This is the cabin-side half of an equalizer that crosses the lift arm of a window regulator and keeps the glass level; 100,000 are needed a year for wet van doors. From the cross joint's axis and the lift arm's front face, it must turn in a 22.3 mm hole through that arm's 2.5 mm sheet, which is dished back round the hole, 28 mm across and 1 mm deep at the hole's edge, join the equalizer's other half at a face 7 mm behind, and carry a ball pin with a 6 mm tail at 160 mm, ball centre 12.1 mm in front and 8 mm above this half's own face. A fixed rail passes 8.1 mm in front, and at stall the pin takes 455 N, 217 N of it square to the arm.

This half needs a journal through the lift arm. Instead of adding a pin, I draw it from the arm's own sheet: a cup of 22 mm outside diameter, whose floor reaches the other half and is welded to it. The weld must carry 217 N x 160 mm = 35 Nm, and the wide floor gives it room.

The cup decides the material, 2.5 mm S355 in a cold-forming grade, and the process: two draws, then a restrike to a 1.5 mm inside radius, so that the flat bearing face starts close to the journal. That face is a platform sunk 1.5 mm below the web, with 0.1 mm of float to the lift arm.

Toward the pin the arm tapers from 35 to 18 mm over its flanges. Upright flanges 2.5 mm high make it a shallow channel, which stiffens it against the offset load and still passes 1.5 mm behind the rail. Holes are pierced last, and the piece is zinc plated before the weld.

The part in CadQuery (millimetres):

```python
"""Front half-arm.

The origin lies on the cross joint's axis, 10.1 mm in front of the lift arm's front face (CROSS_Z).
z points toward the cabin, and the ball pin lies toward -x.
"""

from math import radians, tan
import cadquery as cq

LINK = 160  # cross joint to the pivot and to each slider
FLOAT = 0.1
BOSS_Z = -3.5
ARM_T = 2.5
PANEL_H = 3
JOGGLE = 6.5
PANEL_Z = BOSS_Z - FLOAT  # levels of the front faces
CROSS_Z = PANEL_Z - JOGGLE
REAR_Z = CROSS_Z - PANEL_H - ARM_T - 1.5  # the rear half-arm and the lift arm's tip: nothing stands behind them but the glass sliders
PLATFORM_Z = CROSS_Z + FLOAT + ARM_T
WEB_Z = PLATFORM_Z + 1.5
CUP_D = 22
TIGHT_R = 1.5
FRONT_EDGE = [(16, 11.5, 6), (4, 20, 10), (-168, 10, 4)]
FRONT_WEB = [(40, 15, 3), (-5, 15, 200), (-145, 6.2, 100), (-190, 6.2, 3)]  # between its upright flanges
FRONT_PLATFORM, FLANGE_H = (21.5, 80, 37), 2.5
FRONT_HOLES = [(-38, 0, 6), (-56.5, 0, 8), (-74, 0, 7.5)]
PIN_END = 6
FRONT_BLOCK = (-180, 30, 60)


def mirrored(side):
    return [*side, *((x, -y, r) for x, y, r in reversed(side))]


def rounded(corners):
    points = [cq.Vector(x, y, 0) for x, y, _ in corners]
    face = cq.Face.makeFromWires(cq.Wire.makePolygon(points, close=True))
    for point, (_, _, r) in zip(points, corners):
        corner = min(face.Vertices(), key=lambda v: (v.Center() - point).Length)
        face = face.fillet2D(r, [corner])
    return cq.Workplane(obj=face.outerWire()).toPending()


def oblong(x, length, width):
    return cq.Workplane("XY").center(x, 0).slot2D(length, width)


def block(x0, x1, width, top):
    return cq.Workplane("XY", origin=(x0, 0, -30)).box(
        x1 - x0, width, top + 30, centered=(False, True, False)
    )


def sink(flat, z, depth, slope, skin):
    """A pocket with the outline flat as its floor at level z. Its walls run over depth at slope."""
    run = depth / tan(radians(slope))
    return (
        flat.offset2D(run + skin * tan(radians(slope / 2)))
        .extrude(depth, taper=90 - slope)
        .mirror("XY")
        .translate((0, 0, z - skin + depth))
    )


def creases(low, high, y_min=0):
    """Picks the edges between two levels that are not on the sides of the block."""
    x0, x1, width = FRONT_BLOCK

    def chosen(edge):
        c = edge.Center()
        return (
            low - 0.01 < c.z < high + 0.01
            and x0 + 0.01 < c.x < x1 - 0.01
            and y_min <= abs(c.y) < width / 2 - 0.01
        )

    return chosen


def front_form(skin):
    """Tool face of the arm; a sheet of thickness ARM_T lies between skin 0 and skin ARM_T."""
    platform, top = PLATFORM_Z - skin, WEB_Z - skin
    cup = REAR_Z + ARM_T - skin

    # its platform bears on the lift arm
    web = block(*FRONT_BLOCK, top).cut(sink(oblong(*FRONT_PLATFORM), PLATFORM_Z, 2, 25, skin))
    web = web.edges().filter(creases(platform, platform)).fillet(3 + skin)
    web = web.edges().filter(creases(top, top)).fillet(3 + ARM_T - skin)

    # upright flanges
    form = (
        block(*FRONT_BLOCK, WEB_Z + 7 - skin)
        .cut(sink(rounded(mirrored(FRONT_WEB)), PLATFORM_Z - 0.4, 10, 88, skin))
        .union(web)
    )
    form = form.edges().filter(creases(platform, top, y_min=6)).fillet(TIGHT_R + skin)

    # cup
    form = form.cut(
        cq.Workplane("XY", origin=(0, 0, cup)).circle(CUP_D / 2 - ARM_T + skin).extrude(10)
    )
    form = form.edges(cq.selectors.NearestToPointSelector((0, 0, cup))).fillet(TIGHT_R + skin)
    form = form.edges(cq.selectors.NearestToPointSelector((0, 0, platform))).fillet(
        TIGHT_R + ARM_T - skin
    )
    return form


FRONT_PIERCED = [(-LINK, 0, PIN_END), *FRONT_HOLES]

arm = (
    rounded(mirrored(FRONT_EDGE))
    .extrude(25 + WEB_Z + FLANGE_H)
    .translate((0, 0, -25))
    .intersect(front_form(0))
    .cut(front_form(ARM_T))
)
for x, y, d in FRONT_PIERCED:
    arm = arm.cut(cq.Workplane("XY").center(x, y).circle(d / 2).extrude(30, both=True))

result = arm
```
